Design the part that holds the battery down in a robotic mower. The datum is the centre of the battery's top face, with x to the rear and z up. The pack measures 72 mm along x, 100 mm across and 42 mm high, and weighs 580 g. A bay round its foot keeps it from sliding.

Four pillars stand beside it at x −45, y ±26 and x 22, y ±59. Their tops are at z 2 and have 2.8 mm core holes for thread-forming screws. A foam pad, 3 mm thick when free, lies on the pack from x −31 to 24 and y −30 to 30, and must be pressed to 2 mm.

The battery's lead, 5 mm thick, rises at x 33, y −12. A circuit board begins at x 46. Knocks of 10 g give 57 N upward. The room is sealed but can be humid. We need 30,000 a year.

The pillars stand 2 mm above the pack, so a flat underside resting on them presses the foam to the right thickness. I make one plate, 2.5 mm thick, that widens from 64 mm at the front pillars to 130 mm at the rear ones and covers the whole pad.

The pillars are 67 mm apart lengthwise. With all 57 N in the middle, the moment is 57 × 67 / 4 = 955 N mm. A flat plate 64 mm wide would see 14 MPa, which glass-filled PP carries easily. Stiffness matters more, since a plate that bows lets the pad relax. Three ribs run lengthwise and one runs across between the rear screws, standing 4.5 and 5 mm above the plate.

The rear edge ends at x 29, which leaves 1.5 mm to the battery's lead. Injection moulding gives plate, ribs and four 4 mm screw holes in one shot. All ribs are on top, with 1 degree of draft, so the mould opens straight.

The part in FreeCAD (millimetres):

```python
"""Battery strap, drawn where it stands in the mower: the centre of the battery's top face is at (11, 0, 127), with x to the rear and z up."""

import math
import FreeCAD as App
import Part
from FreeCAD import Vector

SIDES = (-1, 1)
DRAFT = 1
CLEAR = 4
BATTERY = (-25, 47, 50)
BATTERY_SCREWS = [(x, s * y) for x, y in ((-34, 26), (33, 59)) for s in SIDES]
STRAP_Z = 129


def outline(points, z):
    """A flat face at height z through points (x, y, corner radius)."""
    corners, runs = [Vector(p[0], p[1], z) for p in points], []
    for k, here in enumerate(corners):
        radius = points[k][2]
        back = (corners[k - 1] - here).normalize()
        on = (corners[(k + 1) % len(corners)] - here).normalize()
        half = back.getAngle(on) / 2
        reach = radius / math.tan(half)
        middle = here + (back + on).normalize() * (radius / math.sin(half) - radius)
        runs.append((here + back * reach, middle, here + on * reach))
    edges = []
    for run, following in zip(runs, runs[1:] + runs[:1]):
        edges.append(Part.Arc(*run).toShape())
        edges.append(Part.LineSegment(run[-1], following[0]).toShape())
    return Part.Face(Part.Wire(edges))


def both(half):
    """The whole outline from its half at +y."""
    return half + [(x, -y, radius) for x, y, radius in half[::-1]]


def rect(x0, x1, y0, y1, z):
    return Part.makePolygon([Vector(x, y, z) for x, y in ((x0, y0), (x1, y0), (x1, y1), (x0, y1), (x0, y0))])


def rib(x0, x1, y0, y1, start, end):
    """A rectangle at start, carried to end; DRAFT makes it smaller there."""
    inset = (end - start) * math.tan(math.radians(DRAFT))
    foot = rect(x0, x1, y0, y1, start)
    top = rect(x0 + inset, x1 - inset, y0 + inset, y1 - inset, end)
    return Part.makeLoft([foot, top], True, True)


half = BATTERY[2]
(front, inner), (rear, outer) = BATTERY_SCREWS[1], BATTERY_SCREWS[3]

strap = outline(both([(front - 6, inner + 6, 5), (rear - 30, half - 8, 10), (rear - 4, outer + 6, 4), (rear + 7, outer + 6, 5)]), STRAP_Z).extrude(Vector(0, 0, 2.5))

ribs = [rib(front + 7, rear, v - 0.9, v + 0.9, STRAP_Z + 2, STRAP_Z + 7) for v in (-22, 0, 22)]
ribs.append(rib(rear - 0.9, rear + 0.9, -half, half, STRAP_Z + 2, STRAP_Z + 7.5))
strap = strap.multiFuse(ribs).removeSplitter()

for x, y in BATTERY_SCREWS:
    strap = strap.cut(Part.makeCylinder(CLEAR / 2, 4, Vector(x, y, STRAP_Z - 1)))

result = strap
Part.show(result)
```
